The first gear on a small 9 V motor in a toy, 50,000 a year. Measure from the motor's front face. The shaft is 2.0 mm in diameter and 9 mm long, with a straight knurl of 2.14 mm from 2.5 to 6.0 mm. A fixed plate fills the space up to 1.8 mm. The gear must drive a nylon wheel of 36 teeth, module 0.5 and 20° pressure angle, whose tip radius is 9.3 mm and whose profile shift is -0.45. The wheel's axis is 11.5 mm away, and its teeth lie between 2.1 and 4.6 mm. Nylon swells in damp air, so leave its tips some room. The motor runs at up to 9,000 rpm and stalls at 4.5 mN m. There is grease in the unit, and nobody will service it.

Centres of 11.5 mm at module 0.5 make 46 teeth in all, which leaves ten for the pinion. So few standard teeth would be undercut at the root. A profile shift of +0.45 avoids that, since ten teeth need about 0.41, and it matches the wheel's -0.45.

The root is cut deeper than standard, to a radius of 2.05 mm. With the wheel's 9.3 mm tips that leaves 0.15 mm at 11.5 mm centres for the nylon to swell into. About 1 mm of wall still remains round the shaft.

I mould it in acetal, which runs well against nylon and keeps its size in damp air. The tooth load is small: 4.5 mN m at 2.5 mm is 1.8 N.

The bore is 1.96 mm, a light press on the shaft, and the knurl cuts into it to carry the torque. At 4.5 mm the pinion is wider than the wheel so that it covers the whole knurl. It sits 0.3 mm off the plate.

The model, in build123d:

```python
"""Motor pinion. z = 0 is its end away from the motor, 6.6 mm from the motor's front face; z points to the motor."""

import math
from build123d import *

FINE = 0.5
LEAF_TEETH = 10
FINE_SHIFT = 0.45
LEAF_ADDENDUM = 0.9
LEAF_DEDENDUM = 1.35  # room for the tips of the nylon wheels, which swell
MOTOR_SHAFT = 2
PINION_WIDE = 4.5


def teeth(module, count, shift, addendum=1.0, dedendum=1.25):
    """A 20 degree involute outline with a tooth on +x."""
    alpha, pitch = math.radians(20), module * count / 2
    base, root, tip = pitch * math.cos(alpha), pitch - (dedendum - shift) * module, pitch + (addendum + shift) * module
    half = (math.pi / 2 + 2 * shift * math.tan(alpha) - 0.1) / count + math.tan(alpha) - alpha  # 0.1 module thin, for backlash
    start = max(base, root - 0.1)
    flank = []
    for r in (start + (tip - start) * f for f in (0, 0.15, 0.4, 0.7, 1)):
        roll = math.acos(base / r)
        flank.append((r * math.cos(half - math.tan(roll) + roll), r * math.sin(half - math.tan(roll) + roll)))
    other, foot = [(x, -y) for x, y in flank], 0.9 * root / start
    with BuildSketch() as tooth:
        with BuildLine():
            Spline(*flank)
            Spline(*other)
            Line(flank[-1], other[-1])
            Polyline(flank[0], (flank[0][0] * foot, flank[0][1] * foot), (other[0][0] * foot, other[0][1] * foot), other[0])
        make_face()
    with BuildSketch() as outline:
        Circle(root)
        with PolarLocations(0, count):
            add(tooth.sketch)
    return outline.sketch


def leaves():
    with BuildSketch() as pinion:
        add(teeth(FINE, LEAF_TEETH, FINE_SHIFT, LEAF_ADDENDUM, LEAF_DEDENDUM), rotation=180 / LEAF_TEETH)
    return pinion.sketch


with BuildPart() as pinion:
    extrude(leaves(), PINION_WIDE)
    Hole(MOTOR_SHAFT / 2 - 0.02)

result = pinion.part
```
